Background: a nozzle must be drawn onto a standard hose outlet at whatever angle its fitter sets, then stay put. Distances run forward from the outlet's end face.

- Outlet: 2½ inch NH male thread, 77.9 mm, 7.5 threads an inch, from −15 to 0.
- Nozzle: a 79.8 mm collar from 0 to 4.5, with a 72.8 mm body ahead of it. It must not turn while being tightened.
- Pull at 10 bar: 3.85 kN, taking the whole 70 mm gasket recess as pressed.
- A sliding sleeve comes back to 10 mm, and a shroud of 93 mm bore moves round the outside. The shroud covers the nut, and its two halves are unscrewed before a spanner is put on.
- It must come off with a hand spanner and must not shake loose on a truck.
- Wet, outdoors, 1,500 a year.

The nozzle keeps its angle if the nut turns freely on it, so thread and nozzle are separate. The nut is turned from 6061-T6 and anodised against water and galling.

Its rear holds a 78.4 mm NH thread, 13 mm long, of which 12 mm engages the outlet: about three and a half threads. The front is bored to 80 mm and slips over the collar. A flat snap ring in an 82.2 mm groove then sits ahead of the collar, and tightening pulls the collar back onto the outlet. The 2.5 mm of metal in front of the groove carries 3.85 kN / (π × 82.2 × 2.5) = 6 MPa in shear.

The nut is 90 mm across, inside the shroud, and ends 9 mm ahead of the outlet face, 1 mm short of the sleeve. Two 5 mm holes take a pin spanner. An M5 hole between them takes a set screw against shaking loose.

The part in CadQuery (millimetres):

```python
"""Coupling nut. z runs forward along the barrel, and the outlet's end face lies at z = 108."""

import math
import cadquery as cq

EDGE = 0.5  # lead-in chamfers
COUPLING_THREAD = 78.4  # 2 1/2 inch NH female, with its allowance and room for the anodising
COUPLING_D, COUPLING_BORE, COUPLING_FROM, COUPLING_THREADED, COUPLING_END, COUPLING_LOCK = 90, 80, 92, 105, 117, 99  # a swivel nut
SNAP_RING, SNAP_GROOVE = (2.8, 2), (82.2, 2.15)  # width and thickness of a flat snap ring for an 80 mm bore
BODY_COLLAR = 112.5

SNAP_AT = BODY_COLLAR + SNAP_RING[1] - SNAP_GROOVE[1]
COUPLING_OUT = [
    (COUPLING_D / 2 - 1, COUPLING_FROM),
    (COUPLING_D / 2, COUPLING_FROM + 1),
    (COUPLING_D / 2, COUPLING_END - 1),
    (COUPLING_D / 2 - 1, COUPLING_END),
]
COUPLING_IN = [
    (COUPLING_THREAD / 2, COUPLING_FROM),
    (COUPLING_THREAD / 2, COUPLING_THREADED),
    (COUPLING_BORE / 2, COUPLING_THREADED),
    (COUPLING_BORE / 2, SNAP_AT),
    (SNAP_GROOVE[0] / 2, SNAP_AT),
    (SNAP_GROOVE[0] / 2, SNAP_AT + SNAP_GROOVE[1]),
    (COUPLING_BORE / 2, SNAP_AT + SNAP_GROOVE[1]),
    (COUPLING_BORE / 2, COUPLING_END - EDGE),
    (COUPLING_BORE / 2 + EDGE, COUPLING_END),
]

nut = (
    cq.Workplane("XZ")
    .polyline(COUPLING_OUT + COUPLING_IN[::-1])
    .close()
    .revolve(360, (0, 0, 0), (0, 1, 0))
)

# Blind spanner holes, 5 mm wide and 3 mm deep, with the drill's point
bottom = COUPLING_D / 2 - 3
COUPLING_SPANNER = (
    cq.Workplane("XY", origin=(0, 0, COUPLING_LOCK))
    .polyline([
        (0, COUPLING_D / 2 + 1),
        (2.5, COUPLING_D / 2 + 1),
        (2.5, bottom),
        (0, bottom - 2.5 / math.tan(math.radians(59))),
    ])
    .close()
    .revolve(360, (0, 0, 0), (0, 1, 0))
)

# M5 lock screw through the wall; threads are plain, at their major diameter
COUPLING_LOCK_HOLE = (
    cq.Workplane("YZ", origin=(0, 0, COUPLING_LOCK))
    .circle(5 / 2)
    .extrude(COUPLING_D / 2 + 1)
)

result = (
    nut.cut(COUPLING_SPANNER)
    .cut(COUPLING_SPANNER.mirror("XZ"))
    .cut(COUPLING_LOCK_HOLE)
)
```
